- One side wall of a control box on a welding carriage. It joins the back sheet and carries the front and top panel.
- Datum: the wall's outer face, the front panel's rear face and the top of the floor plate. Directions: inward, back, up.
- Two M4 screws hold it to the deck through the floor plate, 15 mm inward, 33.5 and 117.5 mm back. Tapping screws of 2.9 mm come through the panel 6.5 mm inward: at the front 8.8 and 103.3 mm up, on top 48.5 and 145.2 mm back.
- The panel's underside slopes from 138.4 mm up at the front to 149 mm at the back. The back sheet lies at 151.3 mm.
- A gearmotor 60 mm square, on a mount of the same outline that reaches 6.8 mm up, stands 6.75 mm inward, from 45.5 to 105.5 mm back. For removal it rises 35 mm, moves 11 mm back and lifts out through the top.
- A switch lead comes up through the floor 8.7 mm inward and 41 mm back; its two cores are 1.3 mm thick.
- A hand lever swings past 6 mm outside the wall, so nothing may stand out there.
- Spatter and grinding dust outside, mains inside. 500 a year.

Everything fastens inward, because the lever passes close outside. A shallow pan does that: one sheet of 1.21 mm DC01, laser-cut, with a flange folded in along all four edges. The folds also stiffen the wall.

The foot flange is 21 mm wide and holds two 4.5 mm screw holes. The back flange is a 12 mm lap for spot welds. The front and top flanges are 10 mm wide, with 2.3 mm holes for tapping screws from the panel.

The motor's mount would foul the foot flange, and the motor the top one, so both are cut back to 6.5 mm: the foot beside the motor, the top where the motor comes out, which is further back. A notch in the foot clears the switch lead.

Flat ears of the wall fill the corners to keep dust out. Small bend reliefs remain beside them and are sealed before painting. DC01 folds and spot-welds easily, and the coating protects it.

The part in CadQuery (millimetres):

```python
"""Box inner side."""

from math import cos, radians, sin, tan
import cadquery as cq

CLEAR = {2.5: 2.9, 3: 3.4, 4: 4.5, 5: 5.5, 6: 6.6, 8: 8.5}
SHEET = 1.21
BEND_R = 1.5
DECK_Z = 57
MOTOR_W = 60
MOTOR_Y = 0
PILLOW_X = (-38, 33)
PILLOW_T = 8
MICRO = (18.5, 8.5, 5.3)
MICRO_X = PILLOW_X[0] - PILLOW_T / 2 - MICRO[2]
LEAD_HOLE = (MICRO_X + MICRO[2] / 2, -34.5)
BOX_X = -76
BOX_W = 80
BOX_Y = 77
BOX_FRONT_Z = 198
BOX_SLOPE = 4
PANEL_T = 1.52
FLANGE, FOOT_FLANGE, MOTOR_FLANGE_W, LAP, HATCH_V = 10, 21, 6.5, 12, (55, 122)
FLOOR_Z, RELIEF = DECK_Z + SHEET, 1.2
PAN_FLANGES = [(FOOT_FLANGE, 3.5, 3.5), (LAP, 0.5, 3.5), (FLANGE, 0.5, 0.5), (FLANGE, 3.5, 0.5)]  # foot, back, top, front: width and each end's set-back
BOX_SCREWS = [(BOX_X + i * 25, y) for i in (-1, 1) for y in (-42, 42)]
PANEL_SCREW_U, TOP_SCREW_V, FRONT_SCREW_Z, TAPPING_CORE = 33.5, (50, 147), (67, 161.5), 2.3
LUG_L = 8
EARTH_Y = -65
STUD_Z = 68.5
BOX_EARTH = (EARTH_Y + LUG_L, STUD_Z)
X = cq.Vector(1, 0, 0)


def outline(workplane, corners):
    """A polygon through (x, y) or (x, y, corner radius)."""
    p, turns = [cq.Vector(*c[:2]) for c in corners], []
    for k, corner in enumerate(corners):
        u, v = (p[k - 1] - p[k]).normalized(), (p[(k + 1) % len(p)] - p[k]).normalized()
        r, half = corner[2] if len(corner) > 2 else 0, u.getAngle(v) / 2
        turns.append([p[k] + u * (r / tan(half)), p[k] + (u + v).normalized() * (r * (1 / sin(half) - 1)), p[k] + v * (r / tan(half))] if r else [p[k]])
    shape = workplane.moveTo(turns[0][-1].x, turns[0][-1].y)
    for turn in turns[1:] + turns[:1]:
        shape = shape.lineTo(turn[0].x, turn[0].y)
        if len(turn) > 1:
            shape = shape.threePointArc(turn[1], turn[2])
    return shape.close()


def oblong(x0, x1, y0, y1, r=0):
    return [(x0, y0, r), (x1, y0, r), (x1, y1, r), (x0, y1, r)]


def prism(corners, start, end, plane="XY"):
    return outline(cq.Workplane(plane).workplane(offset=start), corners).extrude(end - start)


def holes(points, d, depth, plane, height):
    """Holes of diameter d from each point of the plane at that height; a negative depth runs against its normal."""
    return cq.Workplane(plane).workplane(offset=height).pushPoints(points).circle(d / 2).extrude(depth)


TOP = cq.Plane(origin=(0, -BOX_Y, BOX_FRONT_Z), xDir=(1, 0, 0), normal=(0, -sin(radians(BOX_SLOPE)), cos(radians(BOX_SLOPE))))
FRONT = cq.Plane.named("XZ", origin=(0, -BOX_Y, 0))
TOP_SCREWS = [(i * PANEL_SCREW_U, v) for i in (-1, 1) for v in TOP_SCREW_V]
FRONT_SCREWS = [(i * PANEL_SCREW_U, z) for i in (-1, 1) for z in FRONT_SCREW_Z]


def box_height(y, below):
    """Height at y of a plane that lies so far under the panel's face."""
    return BOX_FRONT_Z + (y + BOX_Y) * tan(radians(BOX_SLOPE)) - below / cos(radians(BOX_SLOPE))


def make_box_side(side):
    """A shallow pan; side is 1 next to the lever and -1 at the carriage's end. Ears shut its corners.
    The reliefs beside them are filled with seam sealer before painting.
    The origin lies in the middle of the box's width and depth, 58.21 below the floor plate's top. With side 1 the wall's
    outer face is x = 40 and inward is -X; the front panel's rear face is y = -75.48, back is +Y and up is +Z."""
    bend, x = BEND_R + SHEET, BOX_W / 2

    def web(inset):
        front, back, low = PANEL_T - BOX_Y + inset, BOX_Y - SHEET - inset, FLOOR_Z + inset
        return [(front, low), (back, low), (back, box_height(back, PANEL_T + inset)), (front, box_height(front, PANEL_T + inset))]

    corners = web(bend)
    pan = prism([(*p, r) for p, r in zip(web(0), (0.5, 0.5, 0.5, 1.7))], x - SHEET, x, "YZ")
    for a, b, (width, first, last) in zip(corners, corners[1:] + corners[:1], PAN_FLANGES):
        a, b = cq.Vector(x, *a), cq.Vector(x, *b)
        way, length = (b - a).normalized(), (b - a).Length
        edge = cq.Plane(origin=a, xDir=way.cross(X), normal=way)
        section = [
            (-1, 0), (bend, 0, bend), (bend, width),
            (bend - SHEET, width), (bend - SHEET, SHEET, BEND_R), (-1, SHEET),
        ]
        pan = pan.cut(prism(oblong(0, 2 * bend, -1, bend), first - RELIEF, length - last + RELIEF, edge))
        pan = pan.union(prism(section, first, length - last, edge))
    pan = pan.cut(prism(oblong(0, x - MOTOR_FLANGE_W, MOTOR_Y - MOTOR_W / 2 - 1, MOTOR_Y + MOTOR_W / 2 + 1, 1), FLOOR_Z, FLOOR_Z + SHEET))
    # The gearmotor comes out through the top
    pan = pan.cut(prism(oblong(0, x - MOTOR_FLANGE_W, *HATCH_V, 1), -PANEL_T - SHEET, -PANEL_T, TOP))
    pan = pan.cut(holes([(u - BOX_X, y) for u, y in BOX_SCREWS if u > BOX_X], CLEAR[4], SHEET, "XY", FLOOR_Z))
    pan = pan.cut(holes(TOP_SCREWS[2:], TAPPING_CORE, -SHEET, TOP, -PANEL_T))
    pan = pan.cut(holes(FRONT_SCREWS[2:], TAPPING_CORE, -SHEET, FRONT, -PANEL_T))
    if side < 0:
        return pan.cut(holes([BOX_EARTH], 4, -SHEET, "YZ", x)).mirror("YZ")
    # Notch for the magnet switch's leads
    return pan.cut(prism(oblong(LEAD_HOLE[0] - BOX_X - 2.5, x - MOTOR_FLANGE_W, LEAD_HOLE[1] - 2.5, MOTOR_Y, 1), FLOOR_Z, FLOOR_Z + SHEET))


result = make_box_side(1)
```
